A fingertip must stay under its drive while an air glove curls and straightens it. We need the underside of the enclosure that holds it.

The upper side is a 2 mm cloth strip, 20 mm wide, with 9 mm corner rounds at the tip. Measure along it from the centre of the mount behind the last joint: the enclosure opens at 0 and closes at about 40 mm. At rest the strip bends 40° between those points, so the straight distance underneath is only about 34 mm. The last joint works from 0 to 60°, and to 90° on the little finger. At the mouth the finger needs 14 mm of depth below the strip.

The piece is sewn to the strip's edge all round except at the mouth. It sits on skin and gets washed. 80,000 a year.

The piece has to form a trough from flat cloth and then stretch when the finger straightens. Faced neoprene 1.5 mm thick does both; it is thinner than the strip above, so it yields first. It is cut with a steel-rule die.

The flat pattern is about 34 mm long, the underside's length at rest. Straightening then stretches the belly by up to a fifth, which keeps it snug. At the mouth the pattern is about 43 mm wide: a narrow flat belly, two sides that roll up at 5.5 mm inside radius, and 9 mm of upright wall. The walls stand under the 20 mm strip, about 17 mm apart inside. That gives an inside girth of about 58 mm and a clear depth of 14.5 mm.

Toward the tip the sides taper to follow the strip's bent edge, so one seam closes the whole rim. A slit of 2 x 5.5 mm lies across the belly, 9 mm from the mouth.

CAD program (build123d, mm):

```python
"""Finger pocket, in its sewn shape at rest. The origin is the middle of the belly's outside at the mouth, 18 mm under the strip's top; x runs along the belly to the tip, and z points away from the strip."""

import functools
import math
from build123d import *

bellows_sizes = {"Knuckle bellows": (8, 33), "Middle bellows": (9, 33), "End bellows": (7, 25)}
rest_bends = {"Knuckle bellows": 35, "Middle bellows": 40, "End bellows": 40}
mount_len, tip_len = 14, 7.7
mount_h = 9
play = 0.1
cloth = 2
pocket_cloth = 1.5
joint_roll = 18
strip_w, thumb_w = 20, 27
thumb_lap = 8  # the thumb's strip begins so far behind the rear end of its mount
tip_over, tip_round = 8, 9  # the pocket runs on past the tip mount
pocket_roll = 5.5
pocket_depth = 16  # at the mouth, which lies under the middle of a mount
slit_w, slit_len, slit_at = 2, 5.5, 9  # in the finger pockets
long_finger = ["Knuckle bellows", "Middle bellows", "End bellows"]
short_finger = ["Knuckle bellows", "End bellows"]
digits = {
    "thumb": ((39, 42, -18), (-4, 18.5, -85), short_finger),
    "index": ((48.5, 16, 0), (0, 0, 0), long_finger),
    "middle": ((55.5, -4.5, 0), (0, 0, 0), long_finger),
    "ring": ((54.5, -25, 0), (0, 0, 0), long_finger),
    "little": ((61, -45.5, -11.5), (0, 6, 0), short_finger),
}


def tan(degrees):
    return math.tan(math.radians(degrees))


def bend_radius(kind):
    return bellows_sizes[kind][1] / math.radians(rest_bends[kind])


def along(kind, s):
    """The frame s along the centre line of a bellows; straight before and after its folds."""
    radius, on = bend_radius(kind), min(max(s, 0), bellows_sizes[kind][1])
    return Pos(0, 0, -radius) * Rot(0, math.degrees(on / radius), 0) * Pos(s - on, 0, radius)


FOLDS = Pos(mount_len / 2, 0, mount_h)  # from the foot of a mount to the first fold after it


def stride(kind):
    """From the foot of the mount before a bellows to the foot of the mount after it."""
    return FOLDS * along(kind, bellows_sizes[kind][1]) * Pos(mount_len / 2, 0, -mount_h)


def pattern(corners):
    """A face from corners (x, y) or (x, y, radius)."""
    with BuildSketch() as sketch:
        Polygon(*[c[:2] for c in corners], align=None)
        for corner in corners:
            if len(corner) > 2:
                fillet(sketch.vertices().sort_by_distance(corner[:2])[0], corner[2])
    return sketch.face()


def oblong(x, y, length, width, radius=0.5):
    return [(x + i * length / 2, y + j * width / 2, radius) for i, j in ((-1, -1), (1, -1), (1, 1), (-1, 1))]


def mirrored(side):
    """The outline that has these corners on its left side."""
    return [*[(x, -y, *radius) for x, y, *radius in side], *side[::-1]]


class Panel:
    """Flat fabric, its outside at z = 0 of the frame base. Each run lists the faces (frame, inside radius) that it rolls on to, one after the other; a negative radius rolls outward."""

    def __init__(self, base, thick, *runs):
        self.base, self.thick, self.runs = base, thick, []
        for run in runs:
            flat, rolls = Location(), []
            for face, radius in run:
                plane, sign = Plane((base * flat).inverse() * face), math.copysign(1, radius)
                lean, angle = math.hypot(plane.z_dir.X, plane.z_dir.Y), math.acos(plane.z_dir.Z)
                reach = sign * (plane.z_dir.dot(plane.origin) / lean - self.centre(radius) * math.tan(angle / 2))
                start = Rot(0, 0, math.degrees(math.atan2(sign * plane.z_dir.Y, sign * plane.z_dir.X))) * Pos(reach, 0, 0)
                rolls.append((flat, start, angle * (abs(radius) + thick / 2), radius))
                flat = flat * start * self.curl(*rolls[-1][2:]) * Pos(-rolls[-1][2], 0, 0) * start.inverse()
            self.runs.append((rolls, flat))

    def centre(self, radius):
        """How far under the outside the axis of a roll lies."""
        return radius + self.thick if radius > 0 else radius

    def angle(self, s, radius):
        return math.degrees(s / (self.centre(radius) - self.thick / 2))

    def curl(self, s, radius):
        return Pos(0, 0, -self.centre(radius)) * Rot(0, self.angle(s, radius), 0) * Pos(0, 0, self.centre(radius))

    def at(self, x, y):
        """Where the pattern's point (x, y) comes to lie."""
        for rolls, _ in self.runs:
            for flat, start, allowance, radius in reversed(rolls):
                s, across, _ = (start.inverse() * Pos(x, y)).position
                if s > 0 and (rolls[0][1].inverse() * Pos(x, y)).position.X > 0:
                    on = min(s, allowance)
                    return flat * start * self.curl(on, radius) * Pos(-on, 0, 0) * start.inverse() * Pos(x, y)
        return Pos(x, y)

    def flat(self, frame, run=None, rolls=None):
        """A frame that lies on the face after so many rolls of a run (all, if not given), in the pattern."""
        if run is None:
            return self.base.inverse() * frame
        faces = [roll[0] for roll in self.runs[run][0]] + [self.runs[run][1]]
        return (self.base * faces[-1 if rolls is None else rolls]).inverse() * frame

    def drape(self, face, over=0):
        """The solid that a face of the pattern becomes, thicker by over on both sides."""
        low, high, parts = -self.thick - over, over, []
        slab = lambda faces, flat: [flat * Pos(0, 0, low) * Solid.extrude(f, (0, 0, high - low)) for f in faces]
        band = lambda start, a, b: start * Pos((a + b) / 2, 0) * Face.make_rect(b - a, 1000)
        common = lambda a, b: (a & b).faces() if a and (a & b) else []
        rest = face
        for rolls, last in self.runs:
            arm = Sketch(common(face, band(rolls[0][1], 0, 500)))
            rest = Sketch(common(rest, band(rolls[0][1], -500, 0)))
            for k, (flat, start, allowance, radius) in enumerate(rolls):
                parts += slab(common(arm, band(start, -500, 0)) if k else [], flat)
                for zone in common(arm, band(start, 0, allowance)):
                    zone, sections = start.inverse() * zone, []
                    box = zone.bounding_box()
                    for i in range(9):
                        s = box.min.X + box.size.X * i / 8
                        inside = min(max(s, box.min.X + 1e-6), box.max.X - 1e-6)
                        cut = (zone & Edge.make_line((inside, -500), (inside, 500))).bounding_box()
                        corners = [(0, cut.min.Y, low), (0, cut.max.Y, low), (0, cut.max.Y, high), (0, cut.min.Y, high)]
                        sections.append(flat * start * self.curl(s, radius) * Wire.make_polygon(corners))
                    parts.append(Solid.make_loft(sections))
                arm = Sketch(common(arm, band(start, allowance, 500)))
            parts += slab(arm.faces(), last)
        parts += slab(rest.faces(), Location())
        return parts[0].fuse(*parts[1:], tol=1e-4) if parts[1:] else parts[0]


class Cut:
    """A die-cut piece of fabric: how it drapes, its outline and its holes."""

    def __init__(self, panel, outline, holes=()):
        self.panel, self.outline, self.holes = panel, outline, holes

    def part(self):
        with BuildPart() as piece:
            add(self.panel.drape(pattern(self.outline)))
            for hole in self.holes:
                add(self.panel.drape(pattern(hole), over=0.5), mode=Mode.SUBTRACT)
        return piece.part


def under(kind, sunk_before, sunk_after, roll):
    """Fabric that runs under a bellows, and the foot of the next mount in its pattern. A sunk end lies under another layer."""
    after = stride(kind) * Pos(0, 0, -sunk_after)
    panel = Panel(Pos(0, 0, -sunk_before), cloth, [(after, roll)])
    return panel, panel.flat(after, 0).position.X


@functools.cache
def tip_cut(width):
    """Under the end bellows and both its mounts: the back of the pocket."""
    panel, mount = under("End bellows", 0, 0, joint_roll)
    behind = thumb_lap if width == thumb_w else 0
    return Cut(panel, mirrored([(-mount_len / 2 - behind, width / 2), (mount - mount_len / 2 + tip_len + tip_over, width / 2, tip_round)]))


@functools.cache
def pocket_cut(width):
    """A flat belly with rolled sides, whose rim follows the edge of the backing."""
    backing = tip_cut(width)
    rim = lambda s, down=0: (backing.panel.at(s, 0) * Pos(0, 0, -cloth - down)).position
    reach = backing.outline[1][0] - pocket_cloth / 2
    mouth, tip = Vector(0, 0, -cloth - pocket_depth), rim(reach, pocket_cloth)
    fall = math.degrees(math.atan2(mouth.Z - tip.Z, tip.X - mouth.X))
    base = Pos(mouth) * Rot(0, fall, 0) * Rot(180, 0, 0)
    panel = Panel(base, pocket_cloth, *[[(base * Pos(0, side * (width - play) / 2) * Rot(-90 * side, 0, 0), pocket_roll)] for side in (1, -1)])
    outer, middle = pocket_roll + pocket_cloth, pocket_roll + pocket_cloth / 2
    belly, seen = (width - play) / 2 - outer, lambda s: (base.inverse() * Pos(rim(s))).position
    first = pocket_depth * tan(fall)
    stations = [seen(first + (reach - first) * k / 16) for k in range(16)]
    side = [(spot.X, belly + middle * math.pi / 2 - spot.Z - outer) for spot in stations if -spot.Z > outer + 0.3]
    a, b = seen(reach - tip_over), seen(reach)
    for k in range(8, -1, -1):
        turn = math.pi / 2 * k / 8
        side.append((b.X + (a.X - b.X) * (outer - pocket_roll * math.cos(turn) + b.Z) / (b.Z - a.Z), belly + middle * turn))
    return Cut(panel, mirrored(side), [oblong(slit_at, 0, slit_w, slit_len)] if width == strip_w else [])


last = lambda digit: len(digits[digit][2])
width = strip_w

result = pocket_cut(width).part()
```
